The upright wall of a 56-litre steam chamber is needed, 300 a year. Heights are from its lower edge.
- A dished bottom, 400 mm inside, is welded on at 0. The mouth ring, also 400 mm inside, is welded on at 440 mm.
- A loose floor plate, 397 mm across, must pass down the whole bore.
- At 417 mm, seven fittings enter square to the wall. Angles are from the rear, seen from above with the front at the top: 18 mm spigots at 0°, 15° and 45° right and 15° left; 10 mm pipes at 30° right, 30° left and 45° left.
- Four legs are welded outside at 0, 90, 180 and 270°, up to 45 mm.
- Inside pressure is 2.4 bar at up to 135 °C. Drying pulls a vacuum, so 1 bar also acts from outside.
- Spilt saline and media; wiped with 70% ethanol.

Vacuum, more than steam, sets this wall. At 2.4 bar a 3 mm wall carries only 0.24 × 200 / 3 = 16 MPa, and 1 mm would do. But a perfectly round 1 mm shell buckles at about 2.42 × 193,000 × (1/401)^2.5 / 1.02 = 0.14 MPa, or 1.4 bar, which leaves little for a shell that is slightly out of round. Buckling pressure rises with thickness to the power 2.5, so 3 mm gives about fifteen times as much.

The material is 316L, since hot saline pits 304 sooner. The sheet is laser-cut flat with its holes, rolled to a 400 mm bore and closed with one straight weld. That seam goes at 45° to the front, away from holes and legs.

Holes are 0.2 mm larger than the spigots and pipes, enough to slip them in and weld. Their centres lie 23 mm below the top edge, which leaves 14 mm of plain wall under the mouth ring's weld. Neighbouring holes keep at least 34 mm of wall between them.

The model, in build123d:

```python
"""Chamber shell."""

from build123d import *

DECK = 790
BORE_R = 200
WALL = 3
SHELL_R = BORE_R + WALL
RIM_TOP = DECK + 10
RIM_H = 55
RIM_Z, SHELL_Z = RIM_TOP - RIM_H, 305
NOZZLE_Z = 722
BOSS_ANGLES, STEAM_ANGLE, AIR_ANGLE, GAUGE_ANGLE = (-90, -75, -105, -45), -60, -120, -135
PIPE_D = 10
UP = (Align.CENTER, Align.CENTER, Align.MIN)
CUT = Mode.SUBTRACT


def facing(at, way):
    return Plane(at, z_dir=way).location


def bore(places, d, depth):
    """Holes in the part being built, reaching depth to both sides of each place."""
    with Locations(*places):
        Cylinder(d / 2, 2 * depth, mode=CUT)


NOZZLES = [(a, 18.2) for a in BOSS_ANGLES] + [(a, PIPE_D + 0.2) for a in (STEAM_ANGLE, AIR_ANGLE, GAUGE_ANGLE)]

with BuildPart() as p:
    Cylinder(SHELL_R, RIM_Z - SHELL_Z, align=UP)
    Hole(BORE_R)
    for angle, d in NOZZLES:
        bore([Rot(0, 0, angle) * facing((BORE_R, 0, NOZZLE_Z - SHELL_Z), (1, 0, 0))], d, 6)

result = p.part
```
